Four of these scoops close into the bowl of an orange-peel grab that has to hold at least 40 litres of stones or scrap. Positions are outward and upward from the tine's pivot, and the grab's upright axis is 172 mm inward. Two side plates, 80 mm over their outer faces, back the scoop along an arc of 190 mm radius round (-127, -210), from 52 degrees above the outward direction to 78 below it. A tip 156 mm wide and 15 mm thick joins the lower end. The neighbouring scoops stand at 90 degrees and must not touch when shut. Stones scrape the inside and press with up to 18 kN near the tip. The yearly number is 600.

Abrasion picks the material: 6 mm wear plate of 450 HB. A single radius lets the plate be cut flat and then rolled, where a dished scoop would need a press tool. Outside it fits the 190 mm arc; inside the radius is 184 mm. The flat is 424 mm long.

Its width follows the room between the neighbours. It starts at 80 mm, flush with the side plates, swells to 296 mm in the belly and narrows to 156 mm at the tip. Along the lower edges this leaves about 7 to 9 mm to the next scoop, enough for welding errors and small grit. Higher up the scoops stand well apart, which saves weight and suits coarse material. The belly's corners are rounded at 45 mm and the hips at 300 mm, so no point sticks out to catch.

CAD program (FreeCAD, mm):

```python
"""Shell. Rolled about Y; its cut edges stand square to the plate.

The origin is the centre of its arc, which lies at (-127, -210) from the tine's pivot; X points outward and Z upward.
"""

import math

import FreeCAD as App
import Part
from FreeCAD import Vector

TINE_W = 80
SHELL_R = 184
SHELL_T = 6
SHELL_FROM, SHELL_TO = 52, -78  # degrees round its centre
SHELL_LENGTH = math.radians(SHELL_FROM - SHELL_TO) * (SHELL_R + SHELL_T / 2)
SHELL_HIP, SHELL_BELLY = (245, 138, 300), (345, 150, 45)  # in the flat: along, half width, radius
TIP_HALF = 78


def polar(r, angle):
    return r * math.cos(math.radians(angle)), r * math.sin(math.radians(angle))


def rounded(start, *corners):
    """A chain of lines from start through (x, y, radius) corners to a last (x, y)."""
    points = [Vector(c[0], c[1], 0) for c in (start, *corners)]
    edges, last = [], points[0]
    for before, corner, after, (_, _, radius) in zip(points, points[1:], points[2:], corners):
        back = (before - corner).normalize()
        ahead = (after - corner).normalize()
        half_angle = back.getAngle(ahead) / 2
        reach = radius / math.tan(half_angle)
        inward = (back + ahead).normalize()
        first, end = corner + back * reach, corner + ahead * reach
        middle = corner + inward * (radius / math.sin(half_angle) - radius)
        edges.append(Part.LineSegment(last, first).toShape())
        edges.append(Part.Arc(first, middle, end).toShape())
        last = end
    edges.append(Part.LineSegment(last, points[-1]).toShape())
    return Part.Wire(edges)


def shell_edge():
    """One side of the shell in the flat, from its top to the tip's seam."""
    return rounded((0, TINE_W / 2), SHELL_HIP, SHELL_BELLY, (SHELL_LENGTH, TIP_HALF))


stations, edge, middle = 60, shell_edge(), SHELL_R + SHELL_T / 2
sections = []
for point in edge.discretize(Number=stations + 1):
    along, half = point.x, point.y
    angle = SHELL_FROM - math.degrees(along / middle)
    xi, zi = polar(middle - SHELL_T, angle)
    xo, zo = polar(middle + SHELL_T, angle)
    sections.append(Part.makePolygon([
        Vector(xi, half, zi),
        Vector(xo, half, zo),
        Vector(xo, -half, zo),
        Vector(xi, -half, zi),
        Vector(xi, half, zi),
    ]))
blank = Part.makeLoft(sections, True, False, False, 8)

base, axis = Vector(0, -SHELL_R, 0), Vector(0, 1, 0)
ring = Part.makeCylinder(SHELL_R + SHELL_T, 2 * SHELL_R, base, axis).cut(
    Part.makeCylinder(SHELL_R, 2 * SHELL_R, base, axis)
)
ring = ring.rotated(Vector(0, 0, 0), axis, 180)  # keeps the cylinders' seams clear of the shell
shell = blank.common(ring)

result = shell
Part.show(result)
```
